This part holds a coil spring over the end of an upright 4.9 mm pin and limits how far a sliding plastic carrier can rise. The pin's end face is the datum; it has an M3 thread 11 mm deep. At rest the carrier's top is 3 mm below the datum, and it must be stopped when it reaches it. The carrier's hole around the pin is 5 mm.

The spring sits on the carrier. It is 8 mm outside and 7 mm inside, 42 mm long when free, with a rate of 0.185 N/mm, and should press with 2 N at rest. In a hard bump the carrier pushes up with about 25 N. Four a year, on an indoor robot, removable with a hand tool.

For 2 N the spring must be squeezed 2 / 0.185 = 11 mm, to 31 mm. The carrier starts 3 mm below the pin's end, so the spring's upper seat belongs 28 mm above it.

I turn the cap from stainless bar as a 6.2 mm stem, 28 mm long, under a 10 mm head. The stem fits inside the spring with 0.4 mm all round and keeps it from buckling. The head overlaps the 8 mm coil.

The stem's lower end is wider than the carrier's 5 mm hole, so it is also the upper stop. Inside its 0.2 mm chamfer a ring of about 6.8 mm² touches, and 25 N gives 3.7 MPa on the plastic. That ring is narrow, but the spring leaves little room for more. A 3.4 mm hole runs through, countersunk in the 2.5 mm head for one long M3 screw.

The model, in CadQuery:

```python
"""Spring cap. Guides and holds down the spring; its lower end is the carrier's stop."""

import cadquery as cq

CLEAR = {2: 2.4, 2.5: 2.9, 3: 3.4, 4: 4.5, 5: 5.5}
SINK = 2.24
TRACKER_D = 58
CARRIER_HALF = 19
TRACKER_Z = TRACKER_D / 2
FLOAT = 3
PIN_HEAD_Z = 79
CAP_HEAD = 2.5
PIN_TOP = TRACKER_Z + CARRIER_HALF + FLOAT

head = PIN_HEAD_Z - PIN_TOP
cap = (
    cq.Workplane("XY")
    .circle(6.2 / 2)
    .extrude(head)
    .faces(">Z")
    .workplane()
    .circle(10 / 2)
    .extrude(CAP_HEAD)
    .faces("<Z or >Z")
    .edges()
    .chamfer(0.2)
    .faces(">Z")
    .workplane()
    .cskHole(CLEAR[3], SINK * 3, 90)
)

result = cap
```
